An inductive switch in a gripper has to see when a jaw reaches a chosen position. This part rides in the jaw's back and trips it. Datum: the adjusting spindle's axis for heights, the gripper's axis for r, jaw closed.

- Jaw channel: 15 wide, floor at -5, closed end at r 55 with R2.5 corners; jaw end at r 86.
- Housing above: ceiling at +4.8, with a central groove 7 wide up to +6.2; outer edge at r 90.
- Switch: 8 mm, in the housing at r 81.5, looking down into the groove.
- M4 spindle 3.4 mm to one side of the middle.
- M3 x 25 lock screw 3.4 mm to the other side. It bears on the channel's end, so its Ø5.5 head starts at r 80.
- Setting range 16 mm, outer face from r 69 to 85; the jaw travels 16 mm.
- The housing must keep the part in its channel at every setting.

The switch needs metal close to it, and two threads run through the part, so free-cutting steel suits: milled from bar, tapped and zinc plated.

The body is 14.9 mm wide and 9.5 mm high, filling the channel. A flag 6.4 mm wide and 5 mm long rises 1.4 mm above it into the housing's groove, with 0.3 mm left above.

Length decides whether the cam stays captive. Set fully out on an open jaw, its outer face is at r 101. With 13 mm of length the tail is at r 88, still under the housing's edge.

A counterbore 5.5 mm deep lets the cam move out to r 85 without meeting the lock screw's head. The tail's upright edges have 1.5 mm chamfers, so the R2.5 corners stop the cam only about 0.5 mm short of the channel's end, with its outer face at r 68.5.

CAD program (build123d, mm):

```python
"""Switch cam. Origin: the middle of its outer face, at the spindle's height."""

from build123d import *

SLOT_Z = 29
GROOVE_Z = 30.7
CHANNEL_W, CHANNEL_Z = 15, 19.5
CAM_PLAY, CAM_AXIS_Z, CAM_HOLE_Y, FLAG_W = 0.1, 24.5, 3.4, 6.4
CAM_HEIGHTS = [z - CAM_AXIS_Z for z in (CHANNEL_Z, SLOT_Z, GROOVE_Z - 0.3)]  # underside, back and flag
CAM_L, CAM_EDGE = 13, 1.5  # so long that its tail stays under the housing at any setting of an open jaw
FLAG_L = 5
LOCK_CBORE_D = 5.8
LOCK_CBORE = 5.5
SPINDLE_M = 4

low, high, flag = CAM_HEIGHTS
with BuildPart() as cam:
    for width, top, length in ((CHANNEL_W - CAM_PLAY, high, CAM_L), (FLAG_W, flag, FLAG_L)):
        with BuildSketch(Plane.YZ):
            with Locations((0, low)):
                Rectangle(width, top - low, align=(Align.CENTER, Align.MIN))
        extrude(amount=-length)
    chamfer(cam.faces().sort_by(Axis.X)[0].edges().filter_by(Axis.Z), CAM_EDGE)
    with Locations(Plane.YZ):
        with Locations((CAM_HOLE_Y, 0)):
            Hole(SPINDLE_M / 2)
        with Locations((-CAM_HOLE_Y, 0)):
            CounterBoreHole(3 / 2, LOCK_CBORE_D / 2, LOCK_CBORE)

result = cam.part
```
